- Keeps two levers apart on a fixed 3 mm steel rod in a musical automaton.
- The levers are steel, 1.5 mm thick, with round bosses 7 mm across. Their middles must stay 26.5 mm apart.
- They belong to a row of five such levers and six loose spacers, which fills the rod between two brackets 126 mm apart. Each of the other five spacers is 0.1 mm shorter than its gap.
- Both swing a few degrees, about once a second, and are brought back by nothing but light weights. They must not be pinched, nor wander by more than about 0.1 mm.
- Cams turn beside the rod and come within 5.2 mm of its axis.
- Slid on from the rod's end during assembly.
- Hardly any oil, no service for years.
- Quantity: 100 a year.

Between the levers' faces there are 25.0 mm, and the tube is just as long. At 24.9 mm it would clamp neither lever, but the play of all six spacers would add up to 6 x 0.1 = 0.6 mm, and a lever could wander by the whole of it, where only about 0.1 mm is allowed. So the play belongs in the row only once. This tube can't see to that alone: the other five still leave 5 x 0.1 = 0.5 mm. Their designers are asked to make four of them 0.1 mm longer, and the last one, at the rod's end, 0.5 mm longer than its gap; it is then trimmed at assembly to leave 0.1 mm in the whole row. That trimming also takes up the small errors of all the other lengths, so that no lever is pinched.

Five millimetres outside is enough. The ends bear well inside the 7 mm bosses, the wall is still 0.95 mm, and the cams pass 2.7 mm away. A larger tube would only rub on the levers further out, where friction holds them back more.

The bore is 3.1 mm, loose enough to slide along the whole rod. Brass is chosen because steel levers turn against its ends almost dry. It is drilled and parted from rod on the lathe, which also gives square ends, and the outer edges are broken by 0.2 mm so that no burr stands against a lever.

CAD program (build123d, mm):

```python
"""Left spacer."""

from build123d import *

SHEET = 1.5
SHAFT = 3
BRACKET_X = 63
SPACER_D = 5
OFF_CENTRE = 3
DANCER_X = 57
VIOLINIST_X = 29.5


def shape(points):
    """A face through (x, y); (x, y, r) rounds that corner."""
    face = Face(Wire.make_polygon([p[:2] for p in points]))
    for x, y, radius in (p for p in points if len(p) == 3):
        face = face.fillet_2d(radius, [face.vertices().sort_by_distance((x, y, 0))[0]])
    return face if face.normal_at().Z > 0 else -face


def steps(*lengths, bore=0, start=0):
    """Half section (radius, z) of a turned piece from (diameter, length, lead-in at its start, lead-in at its end)."""
    points, z = [(bore / 2, start)], start
    for diameter, length, first, last in ((*s, 0, 0)[:4] for s in lengths):
        r = diameter / 2
        points += [(r - first, z), (r, z + first)] if first else [(r, z)]
        z += length
        points += [(r, z - last), (r - last, z)] if last else [(r, z)]
    return points + [(bore / 2, z)]


def half(points):
    return Plane.XZ * shape(points)


LEVER_BORE = SHAFT + 0.1
LEVER_XS = [OFF_CENTRE - DANCER_X, -VIOLINIST_X, -OFF_CENTRE, VIOLINIST_X, DANCER_X - OFF_CENTRE]
# Lengths that just fill the gaps; the last spacer needs 0.5 mm more than is given here, to be trimmed at assembly to leave the row's only play
SPACER_STARTS = [-BRACKET_X, *(x + SHEET / 2 for x in LEVER_XS)]
SPACER_L = [round(x - SHEET / 2 - start, 2) for x, start in zip([*LEVER_XS, BRACKET_X + SHEET / 2], SPACER_STARTS)]


def spacer_section(k):
    return steps((SPACER_D, SPACER_L[k], 0.2, 0.2), bore=LEVER_BORE)


k = 2

with BuildPart() as tube:
    revolve(half(spacer_section(k)))

result = tube.part
```
